Cover the screws of a robot joint's coupling, and give its rubber sealing band a smooth seat.

Datum: the lower shoulder of the coupling collar, z = 0. The collar is Ø95 mm and 8.5 mm high; below it the link is Ø98. Twelve countersunk M3 heads lie just under the collar's surface, centred at z = 4.25. The next housing, also Ø98, starts at z = 9 and turns against the collar by up to 360° each way.

The band sits from z = 4.5 to 7.8, with its lip above that. It is stretched onto a seat of Ø96.8, and has a key 1 mm wide and 0.9 mm deep. A slot 3.1 mm wide is open at the collar's top edge; a Ø3 dowel fills it up to z = 5.75.

The part is fitted after the joint is coupled, and must come off for service. Splashes and wiping; 3,000 a year.

Once the joint is coupled, no closed stiff ring can reach the collar. This one is split by a 1 mm slit and sprung open. Acetal allows that: even laid out straight, a 1.5 mm wall on a 48 mm radius strains by only 0.75 / 48.25 = 1.6 %.

The lower 4.5 mm fills the step to Ø98, flush with the link. Above it the wall drops to 0.9 mm, which makes the band's seat. The stretched band then holds the ring shut, so it needs no clip or screw, and the band's key stops up the slit in the seat. Below the band the slit stays open, 1 mm wide and 4.5 mm high: no screw lies behind it, but splashes can reach the collar there. At 7.8 mm high the ring covers the screw heads and leaves the lip free.

A nib 2.8 mm wide reaches 0.9 mm into the collar's slot above the dowel. It stops the ring from creeping round and keeps the slit on the far side. The faces have slight draft, so it is moulded in one shot.

The model, in FreeCAD:

```python
"""Large slide ring. A split ring over the coupling screws, stepped for the rubber band that keeps it shut; its faces have draft"""

import FreeCAD as App
import Part
from FreeCAD import Vector

DOWEL_D = 3
GAP = 0.5  # turning gap under the band
RING_T = 1.5
RING_SEAT = 0.9
RING_SLIT = 1
LIP_H = 1.2


class Size:
    """A size of joint. Its axis is z, with the cap up and the output down; the branch runs along x."""

    def __init__(s, r, collar, band):
        s.r, s.collar, s.band = r, collar, band
        s.collar_r = s.r - RING_T


LARGE = Size(r=49, collar=8.5, band=4.5)


def section(points):
    """Half a section, as (r, z), to revolve about z."""
    points = [Vector(-r, 0, z) for r, z in points]
    return Part.Face(Part.makePolygon(points + points[:1]))


def ring_nib(s):
    """It lies in the collar's dowel slot, and keeps the ring's slit on the far side"""
    low, top = s.collar / 2 + DOWEL_D / 2 + 0.3, s.collar + GAP - LIP_H
    return Part.makeBox(1.3, DOWEL_D - 0.2, top - low, Vector(s.collar_r - 0.9, 0.1 - DOWEL_D / 2, low))


s = LARGE

seat, step, top = s.collar_r + RING_SEAT, s.collar + GAP - s.band, s.collar + GAP - LIP_H
ring = section([(s.collar_r + 0.06, 0), (s.r - 0.06, 0), (s.r, step), (seat + 0.05, step), (seat, top), (s.collar_r + 0.04, top), (s.collar_r, step)]).revolve(Vector(0, 0, 0), Vector(0, 0, 1), 360)
ring = ring.fuse(ring_nib(s))
slit = Part.makeBox(8, RING_SLIT, 3 * s.collar, Vector(-s.r - 4, -RING_SLIT / 2, -1.5 * s.collar))

result = ring.cut(slit).removeSplitter()
Part.show(result)
```
